Each of a robot's two leg posts needs a foot that can be bolted down and undone again. The post is a mild steel tube, 25 mm outside and 21 mm inside, and your part closes its lower end for good.

Datum is the top of the foot plate, on which your part stands. The plate is 6 mm thick with an 11 mm hole; an M10 × 25 bolt comes up through it from below. Nothing can be reached from the side, because a hollow leg with a 26 mm hole slides over the post afterwards. That hole is also your limit in diameter.

When someone pushes the robot, each post brings down a bending moment of 32 N m. Two pieces a year, for indoor use.

The bolt comes from below and nobody can hold a nut, so the thread has to be in the plug. It is turned from 25 mm mild steel bar, which welds readily to the tube, drilled and tapped M10 right through, and parted off. It is painted after welding.

A collar, 25 mm across and 4 mm thick, carries the tube's end. It has the tube's own diameter, so the weld can be dressed flush and the leg still passes. It also gives the post its full width to stand on. Under 32 N m the post wants to tip over the collar's edge, 12.5 mm from the bolt, which pulls the bolt with 32 / 0.0125 = 2.6 kN. An M10 bears that easily.

Above the collar, a 20.6 mm spigot centres the tube with 0.2 mm of play a side, and a 1 mm chamfer leads it in. The plug is 22 mm long, so the bolt gets 19 mm of thread.

The part in build123d (millimetres):

```python
"""Post plug."""

import math
from build123d import *

POST_OD = 25
PLUG_D = 20.6
PLUG_L = 22
PLUG_COLLAR = 4
PLUG_THREAD = 10
ADD = Mode.ADD


def on(axis, u, v, w):
    """The point (u, v) of a sketch square to the axis, at w along it."""
    return Vector({"X": (w, u, v), "Y": (u, w, v), "Z": (u, v, w)}[axis])


def outline(axis, corners, level=0):
    """A sketch from corners (u, v) or (u, v, radius)."""
    points, turns = [on(axis, c[0], c[1], level) for c in corners], []
    for k, (corner, p) in enumerate(zip(corners, points)):
        if len(corner) < 3:
            turns.append((p,))
            continue
        a, b = (points[k - 1] - p).normalized(), (points[(k + 1) % len(points)] - p).normalized()
        half, r = math.acos(a.dot(b)) / 2, corner[2]
        turns.append((p + a * (r / math.tan(half)), p + (a + b).normalized() * (r / math.sin(half) - r), p + b * (r / math.tan(half))))
    edges = []
    for here, following in zip(turns, turns[1:] + turns[:1]):
        edges += [Edge.make_three_point_arc(*here)] if len(here) > 1 else []
        edges += [Edge.make_line(here[-1], following[0])] if (here[-1] - following[0]).length > 1e-6 else []
    return Face(Wire(edges))


def lathe(profile, mode=ADD, axis=Axis.Z):
    """A revolve of (radius, z) corners."""
    revolve(outline("Y", profile), axis, mode=mode)


spigot = PLUG_D / 2
with BuildPart() as plug:
    lathe([(PLUG_THREAD / 2, 0), (POST_OD / 2, 0), (POST_OD / 2, PLUG_COLLAR), (spigot, PLUG_COLLAR), (spigot, PLUG_L - 1), (spigot - 1, PLUG_L), (PLUG_THREAD / 2, PLUG_L)])

result = plug.part
```
